Machine builders set the swing speed of an air-driven indexing table by turning a throttle needle with their fingers. The needle needs a knob.

Measured upward from the valve block's top face:
- The needle's stem is M5 x 0.5 and ends at 18.5 mm when shut and 21.5 mm when fully open, six turns later.
- A locknut on the stem has its top at 12 mm when tight. It must have at least 2 mm to loosen, even with the needle shut.
- The table's side wall stands 8 mm from the stem's axis.
- A dial may turn overhead, its underside at 38 mm.

Air pushes the needle up with 24 N at most. The knob must turn the needle both ways without coming off. The place is indoors, with dust and fine swarf. We make 300 a year in small batches on our own machines.

Little force is needed here. With 24 N on the thread and a friction of 0.2, turning takes about 24 x 0.2 x 2.5 = 12 Nmm, or 2.4 N at a rim of 5 mm radius, plus the seal's drag. A plain round knob will do, 10 mm across and 7 high, turned from 7075 bar. It clears the side wall by 3 mm.

The thread is blind: M5 x 0.5, 4.8 mm deep in a core hole of 5.8. The stem enters by 4 mm, which is eight turns. That puts the underside at 14.5 mm with the needle shut, 2.5 mm above the tight locknut. Nothing in the hole stops the stem there: screwed home, it enters by 4.8 mm or more and leaves the locknut 1.7 mm at most, which is too little. So set the knob against a 2.5 mm spacer on the tight locknut, with the needle shut, before the threadlocker cures. Fully open, the knob's top is at 24.5 mm, well below the dial.

Opening the needle turns the knob in the direction that would unscrew it. Medium threadlocker holds it on the stem, and hand tools can still undo it. Both rims have a 0.5 mm chamfer for the fingers.

CAD program (build123d, mm):

```python
"""Throttle knob, at its height above the valve block's top face with the needle half open."""

from build123d import *

UP = (0, 0, 1)
RIGHT = (1, 0, 0)


def steps(z, *rows, inside=False):
    """Section (d, z) of a stepped round from z upward. A row: d, its end, chamfers at its start and end."""
    points, side = [], 2 if inside else -2
    for d, end, *chamfers in rows:
        a, b = (*chamfers, 0, 0)[:2]
        points += [(d + side * a, z), (d, z + a), (d, end - b), (d + side * b, end)]
        z = end
    return list(dict.fromkeys((round(d, 6), round(z, 6)) for d, z in points))


def widened(d, depth, section):
    """A hole's section with a counterbore or thread at its mouth."""
    return [(d, 0), (d, depth), (section[0][0], depth), *section[1:]]


STEM_D = 5
STEM_PITCH = 0.5
KNOB_D, KNOB_Z, KNOB_TOP, KNOB_TAPPED, KNOB_CORE = 10, 16, 23, 4.8, 5.8
KNOB_OUT = steps(KNOB_Z, (KNOB_D, KNOB_TOP, 0.5, 0.5))


def turn(outside, inside=(), grooves=(), mode=Mode.ADD):
    """Revolves a section about z and cuts its grooves (d, z, width)."""
    inside = inside or [(0, outside[0][1]), (0, outside[-1][1])]
    with BuildSketch(Plane.XZ) as section:
        Polygon(*dict.fromkeys((d / 2, z) for d, z in [*outside, *inside[::-1]]), align=None)
        for d, z, width in grooves:
            with Locations((d / 2, z)):
                Rectangle(5, width, align=Align.MIN, mode=Mode.SUBTRACT)
    return revolve(section.sketch, Axis.Z, mode=mode)


def holes(section, way, *mouths):
    with BuildPart() as tool:
        turn(section)
    add([at(mouth, way) * tool.part for mouth in mouths], mode=Mode.SUBTRACT)


def at(point, way):
    across = Vector(UP).cross(Vector(way)) * way[0] if way[0] else RIGHT
    return Location(Plane(point, x_dir=across, z_dir=way))


with BuildPart() as p:
    turn(KNOB_OUT)
    holes(widened(STEM_D, KNOB_TAPPED, steps(0, (STEM_D - STEM_PITCH, KNOB_CORE))), UP, (0, 0, KNOB_Z))

result = p.part
```
